This line feeds natural gas from a valve at the front of a built-in grill to a burner at the back of its hood.

Coordinates in mm: x to the right of the centre, y back from the control panel's rear plane, z up.
- Valve outlet: faces down, line ends at (-239, 22, 115). Burner elbow: faces down, line ends at (-365, 527, 368). Both take a 1/4 in compression nut, up to 18 mm long, which must slide back clear of the fitting.
- Two clips hold it at x = -438, z = 62, at y = 105 and 405, beside the tray guide.
- It rises through a bush of 7 mm bore at (-365, 527, 283).
- At 3.2 kW (0.09 litres a second) it may lose 120 Pa of the 1,000 Pa supply.
- It passes below hot, greasy sheet, outdoors, for the life of the grill.
- 1,500 a year.

The compression nuts and the 7 mm bush settle the outside at 6.35 mm. I use 304 tube with a 0.7 mm wall: it stands heat and grease without a coating, and its 4.95 mm bore keeps the loss down. The gas runs at 4.7 m/s, and over some 1.13 m of tube the laminar loss is 32 x 1.1e-5 x 1.13 x 4.7 / 0.00495² = 76 Pa. The bends add a little, within the 120 Pa.

One piece with four bends has no joint between valve and burner that could leak. All bends have the same 20 mm radius, about three diameters, so one bending tool makes them all.

The line drops from the valve, crosses to the left, runs straight back through both clips, turns in and rises through the bush. Below the valve there are 33 mm of straight tube before the first bend, enough for the 18 mm nut to slide back off its fitting. After bending it is passivated.

The model, in CadQuery:

```python
"""Rear gas line."""

import cadquery as cq

GUIDE = 432
CLIP_Z = 74
CLIP_UP = 12
CLIP_R = 4.5
CLIP_T = 1.6
PITCH, GAS_Z = 239, 131
REAR_X = -PITCH
SPIT_Z = 382
LINE_D, LINE_WALL, LINE_R, OUTLET_Y, RISER = 6.35, 0.7, 20, 22, (-365, 527)
LINE_X, LINE_Z = -GUIDE - CLIP_T - CLIP_R, CLIP_Z - CLIP_UP  # clipped along the left tray guide
LINE = [(REAR_X, OUTLET_Y, GAS_Z - 16), (REAR_X, OUTLET_Y, LINE_Z), (LINE_X, -10, LINE_Z), (LINE_X, RISER[1], LINE_Z), (*RISER, LINE_Z), (*RISER, SPIT_Z - 14)]

points = LINE
radius = LINE_R
d = LINE_D
wall = LINE_WALL

path = cq.Wire.makePolygon([cq.Vector(*p) for p in points]).fillet(radius)

pipe = (
    cq.Workplane(cq.Plane(origin=points[0], xDir=(1, 0, 0), normal=(0, 0, -1)))
    .circle(d / 2)
    .circle(d / 2 - wall)
    .sweep(path)
)

result = pipe
```
